The breaker hangs on a 35 mm rail by a fixed hook on one side and two sprung catches on the other. Design the catch, for 1,000,000 a year. It must snap on when pressed, release with a screwdriver, and press the rail firmly enough that 190 g doesn't slide down a vertical rail.

Distances are outwards from the rail recess's centre, heights from the breaker's back.

- **Rail:** its lip is 1 mm thick and lies on the recess floor, 5.1 high. The recess ends at 17.65, at a central ledge up to 5.2 mm wide, whose underside is 4.0 high. On either side of the ledge it runs on to 20.1.
- **Guide:** 10.4 mm wide, 1.0 to 3.95 high, out to 34. Between 22 and 34 it opens, above 2.3, into a room for the spring, 15 mm wide and up to 5.1 high. From 34 to the case's end at 37 its top is only 2.4 high.
- **Spring:** 2.6 mm diameter, axis 3.7 high, between the case at 34 and the catch at 24. It pushes inwards with 3.6 N at rest.
- **Travel:** 2.2 mm outwards.

The catch slides on plastic and is levered with a screwdriver, so I mould it in acetal, which is slippery and tough. It is a flat slider, 10 mm wide and 2.7 mm thick.

The nose reaches 1.85 mm behind the recess's edge. A ramp on its underside lets the rail push it back during mounting, and 2.2 mm of travel clears the lip.

Two wedges on top rise 0.7 mm. They leave 0.5 mm to the recess floor, less than the 1 mm lip, so the spring jams the lip against floor and hook. Whether that holds 190 g on a vertical rail is to be tested. They sit at the outer edges, 6 mm apart, and pass either side of the ledge.

A trough 3 mm wide holds the spring, with a small post behind its end. Further out the slider thins to a 1.1 mm web that passes the low part of the guide. The step at 31.8 mm stops the outward travel, and the thick tail stops against the case on the way in. An eye of 5.6 x 1.7 mm in the tail takes the screwdriver.

The part in FreeCAD (millimetres):

```python
"""Rail clip."""

import math

import FreeCAD as App
import Part
from FreeCAD import Vector

DRAFT = 0.5
PLAY = 0.1
FOOT = 37
RAIL, RAIL_FLOOR, RAIL_LIP = 35.3 / 2, 5.1, 3.9  # EN 60715 top-hat rail 35 x 7.5
CLIP_W, CLIP_Z, CLIP_WEB, CLIP_TAIL, CLIP_TRAVEL = 10, 1.2, 2.3, 41.5, 2.2
CLIP_NOSE, WEDGE, WEDGE_W = 15.8, [(16.4, RAIL_LIP), (17.5, RAIL_LIP), (17.5, 4.6), (17.2, 4.6)], 2
CLIP_SPRING, CLIP_GATE = (24, 3.7), 34


def prism(points, x, width):
    """Profile of (y, z) points, extruded along +x from x."""
    corners = [Vector(x, y, z) for y, z in points]
    return Part.Face(Part.makePolygon(corners + corners[:1])).extrude(Vector(width, 0, 0))


def box(x0, y0, z0, x1, y1, z1):
    return Part.makeBox(x1 - x0, y1 - y0, z1 - z0, Vector(x0, y0, z0))


def rounded_wire(x0, y0, x1, y1, radius, z):
    """Rectangle with rounded corners at height z."""
    centres = [(x1 - radius, y1 - radius), (x0 + radius, y1 - radius),
               (x0 + radius, y0 + radius), (x1 - radius, y0 + radius)]
    arcs = []
    for i, (x, y) in enumerate(centres):
        angles = [math.radians(90 * i + a) for a in (0, 45, 90)]
        arcs.append([Vector(x + radius * math.cos(a), y + radius * math.sin(a), z) for a in angles])
    edges = []
    for i, arc in enumerate(arcs):
        edges.append(Part.Arc(*arc).toShape())
        edges.append(Part.LineSegment(arc[2], arcs[(i + 1) % 4][0]).toShape())
    return Part.Wire(edges)


nose, seat, step = CLIP_NOSE, CLIP_SPRING[0], CLIP_GATE - CLIP_TRAVEL
clip = prism([(nose, RAIL_LIP), (nose, RAIL_LIP - 0.4), (RAIL + 2 * PLAY, CLIP_Z), (CLIP_TAIL, CLIP_Z), (CLIP_TAIL, RAIL_LIP), (FOOT, RAIL_LIP),
              (FOOT, CLIP_WEB), (step, CLIP_WEB), (step, RAIL_LIP)], -CLIP_W / 2, CLIP_W)
tail_edges = [e for e in clip.Edges if e.CenterOfMass.y > CLIP_TAIL - 0.01 and e.BoundBox.XLength < 0.1]
clip = clip.makeFillet(2.5, tail_edges)

# the spring wedges the rail's lip against the floor and the fixed hook
wedges = [prism(WEDGE, x, WEDGE_W) for x in (-CLIP_W / 2, CLIP_W / 2 - WEDGE_W)]
clip = clip.multiFuse(wedges).removeSplitter()

# trough of the spring
clip = clip.cut(box(-1.5, seat, CLIP_WEB, 1.5, CLIP_GATE, RAIL_LIP))
clip = clip.fuse(box(-1.3, seat - 1.5, RAIL_LIP, 1.3, seat, RAIL_FLOOR - 0.2)).removeSplitter()

# eye for a screwdriver, narrowing downwards by the draft angle
inset = (RAIL_LIP - CLIP_Z) * math.tan(math.radians(DRAFT))
y0, y1 = FOOT + 1.3, CLIP_TAIL - 1.5
eye = Part.makeLoft([
    rounded_wire(-2.8 + inset, y0 + inset, 2.8 - inset, y1 - inset, 0.5 - inset, CLIP_Z),
    rounded_wire(-2.8, y0, 2.8, y1, 0.5, RAIL_LIP),
], True, True)
clip = clip.cut(eye).removeSplitter()

result = clip
Part.show(result)
```
